A 27 kg tower rolls along horizontal rails on pairs of plastic rollers. Please design the holder for one pair; the same part serves above and below a rail, and we need 1,200 a year. The rollers stand 122 mm apart. Each runs on a 30 mm diameter with a 34 mm rib in its middle, is 18 mm wide, and has a 1 mm thrust flange on each side, so 20 mm in all. Its axle is an M5 screw that clamps the flanges. At worst one roller carries the whole tower, 264 N. The holder bolts to an upright plate that stands 17.5 mm from the rollers' middle plane. The plate has two M5 clearance holes, 24 mm apart about the middle and 7 mm further from the rail than the axles. Below the rail these are upright slots with 1.5 mm of travel either way, so that the lower bar can be pushed up to take out play. Nothing may rub on the rail, whose surface lies 15 mm from the axles.

An M5 axle held at one end only would carry 264 N on a 10 mm lever, about 400 MPa at its thread's core. So the bar grips each axle on both sides: the rollers sit in pockets milled into a 6061 bar, 165 x 35 x 38 mm.

The pockets are 20.1 mm wide for the 20 mm over the flanges, which leaves cheeks of 7.45 mm. They are 37 mm long for the 34 mm rib, and 31 mm deep, which clears the rib by 2 mm and leaves a 7 mm back. The bar's face stays 3 mm off the rail.

Each axle screw enters through a clearance hole with a counterbore 4 mm deep and threads into the far cheek. Both axle holes are made in one set-up, so the rollers run true to each other. Two blind M5 threads, 14 mm deep, take the plate's screws in the solid metal between the pockets. The bar is anodised black.

CAD program (build123d, mm):

```python
"""Roller bar. Its origin lies midway between the two rollers' middles; -z faces the rail."""

from build123d import *

X, Y, Z = Vector(1, 0, 0), Vector(0, 1, 0), Vector(0, 0, 1)
PITCH = {3: 0.5, 4: 0.7, 5: 0.8, 10: 1.5}  # ISO metric coarse
COUNTERBORE = {3: 6, 5: 9}  # ISO 4762 heads
CELL = 25
CARRIAGE_X = (-25, 140)
CARRIAGE_HALF = 66
ROLLER_D = 30
ROLLER_AT = 61
ROLLER_Z = CELL + ROLLER_D / 2
AXLE_HOLE = 5.3
BAR_W = 35
BAR_GAP = 3
BAR_SCREWS = (-12, 12)
BAR_SCREW_Z = 47
BAR_THREAD = 14
AXLE_SUNK = 4
POCKET = (37, 20.1, 31)


def at(x=0, y=0, z=0, up=Z, along=None):
    """A place whose z axis is up and whose x axis is along."""
    return Location(Plane((x, y, z), x_dir=along or (Y if abs(up.X) > 0.9 else X), z_dir=up))


def brick(xs, ys, zs, mode=Mode.ADD):
    with Locations((sum(xs) / 2, sum(ys) / 2, sum(zs) / 2)):
        Box(abs(xs[1] - xs[0]), abs(ys[1] - ys[0]), abs(zs[1] - zs[0]), mode=mode)


def pegs(points, up, d, length, mode=Mode.ADD):
    with Locations(*[at(*p, up=up) for p in points]):
        Cylinder(d / 2, length, align=(Align.CENTER, Align.CENTER, Align.MIN), mode=mode)


def holes(points, up, d, depth):
    """Holes into the face that looks toward up."""
    pegs(points, -up, d, depth, Mode.SUBTRACT)


def cones(points, up, d, depth, tip=0):
    with Locations(*[at(*p, up=-up) for p in points]):
        Cone(d / 2, tip / 2, depth, align=(Align.CENTER, Align.CENTER, Align.MIN), mode=Mode.SUBTRACT)


def blind_tapped(points, up, m, depth):
    core, drilled = m - PITCH[m], depth + 2 * PITCH[m]
    holes(points, up, m, depth)
    holes(points, up, core, drilled)
    cones([Vector(p) - up * drilled for p in points], up, core, 0.3 * core)


half, low = (CARRIAGE_X[1] - CARRIAGE_X[0]) / 2, BAR_GAP - ROLLER_D / 2
axles = [(x, -BAR_W / 2, 0) for x in (-ROLLER_AT, ROLLER_AT)]
with BuildPart() as bar:
    brick((-half, half), (-BAR_W / 2, BAR_W / 2), (low, CARRIAGE_HALF - ROLLER_Z))
    fillet(bar.edges().filter_by(Axis.Z), 2)
    with BuildSketch(Plane.XY.offset(low)):
        with GridLocations(2 * ROLLER_AT, 1, 2, 1):
            RectangleRounded(*POCKET[:2], 4.5)
    extrude(amount=POCKET[2], mode=Mode.SUBTRACT)
    holes(axles, -Y, 5, BAR_W)
    holes(axles, -Y, AXLE_HOLE, BAR_W / 2)
    holes(axles, -Y, COUNTERBORE[5], AXLE_SUNK)
    blind_tapped([(x, BAR_W / 2, BAR_SCREW_Z - ROLLER_Z) for x in BAR_SCREWS], Y, 5, BAR_THREAD)

result = bar.part
```
